- Backs a padded cuff that stops a user's knee from giving way forward.
- Datum: the axis of an M6 clamping knob, on the front of a flat steel arm 50 mm high. The part lies on the arm's rear face, and a helper slides it sideways along a slot without tools.
- The cuff's shell is 126 mm wide and 136 mm high, with its middle 40 mm above the datum. Its front is flat for 26 mm, then curves to the rear at 50 mm radius on both sides.
- The shell is fixed to the part on both curves.
- The shin pushes forward with 400 N.
- Hands and legs touch it, and it is wiped with disinfectant.
- Two per machine, 400 a year.

The part only has to spread the shin's push over the cuff's front, so it follows the shell: flat in the middle, then an inside radius of 50 mm through 35° on each side, ending in 22 mm straight wings. It is 92 mm high and centred 25 mm above the knob, towards the cuff's middle.

Half the load, 200 N, acts on each wing. At the rivet, 24 mm outside the flat, it gives 4.8 N·m. Sheet of 2 mm sees 4.8 N·m / 61.3 mm³ = 78 MPa. At 1.5 mm it would be 139 MPa, right at the 140 MPa that DC01 is sure to bear.

The blank is laser cut, and its wings are rolled, which soft DC01 takes easily. A 6 mm hole holds a pressed-in M6 stud for the knob, so the helper needs no tool. Two 4.2 mm holes on the curves take the shell's rivets. Corners have 8 mm radii, and the part is tumbled and powder coated because people touch it.

The part in build123d (millimetres):

```python
"""Shin plate. Cradles the cuff; its front face lies at x = 0."""

import math
from build123d import *

SIDES = (-1, 1)
PAD_T, PAD_Z, PAD_H, PAD_WING, PAD_FLARE, PAD_RIVET = 2, 25, 92, 22, 35, 28  # the last two in degrees round each wing's curve
CUFF_T = 12
CUFF_HALF = 63
CUFF_R = 38
CUFF_Z = 40


def outline(*corners):
    """A face through corners (x, y) or (x, y, radius)."""
    face = Face(Wire.make_polygon([c[:2] for c in corners]))
    for x, y, radius in (c for c in corners if len(c) > 2):
        face = face.fillet_2d(radius, [min(face.vertices(), key=lambda v: math.hypot(v.X - x, v.Y - y))])
    return face if face.normal_at().Z > 0 else -face


def strip(t, *line):
    """Section of a bent sheet: its middle line runs through (x, y) ends and (x, y, inside radius) bends."""
    ways = [(Vector(b[:2]) - Vector(a[:2])).normalized() for a, b in zip(line, line[1:])]
    banks = {-1: [], 1: []}
    for p, a, b in zip(line, [ways[0], *ways], [*ways, ways[-1]]):
        out = Vector(-a.Y - b.Y, a.X + b.X) * (t / 2 / (1 + a.dot(b)))
        for s in SIDES:
            banks[s].append((p[0] + s * out.X, p[1] + s * out.Y, *(r + t * (s * a.cross(b).Z < 0) for r in p[2:])))
    return outline(*banks[1], *banks[-1][::-1])


def polar(r, angle):
    return r * math.cos(math.radians(angle)), r * math.sin(math.radians(angle))


def pad_rivets(x, z):
    """Places on the shin plate's front, pointing out of it; the middle of the cuff's front face lies at x, z."""
    r = CUFF_R + CUFF_T
    return [Pos(x + r, s * (CUFF_HALF - r), z) * Rot(0, 0, -s * PAD_RIVET) * Pos(-r - PAD_T, 0, 0) * Rot(0, -90, 0) for s in SIDES]


r = CUFF_R + CUFF_T
lead = (r + PAD_T / 2) * math.tan(math.radians(PAD_FLARE / 2))
knee, (dy, dx) = CUFF_HALF - r + lead, polar(lead + PAD_WING, PAD_FLARE)
h = PAD_T / 2
with BuildPart() as plate:
    extrude(Plane.XY.offset(PAD_Z) * strip(PAD_T, (h + dx, -knee - dy), (h, -knee, r), (h, knee, r), (h + dx, knee + dy)), PAD_H / 2, both=True)
    fillet([e for e in plate.edges() if abs(e.length - PAD_T) < 0.01 and abs(e.center().Y) > knee + dy - 1], 8)
    with Locations(Plane.YZ):
        Hole(6 / 2)
    with Locations(*pad_rivets(PAD_T, CUFF_Z)):
        Hole(4.2 / 2, 2 * PAD_T)

result = plate.part
```
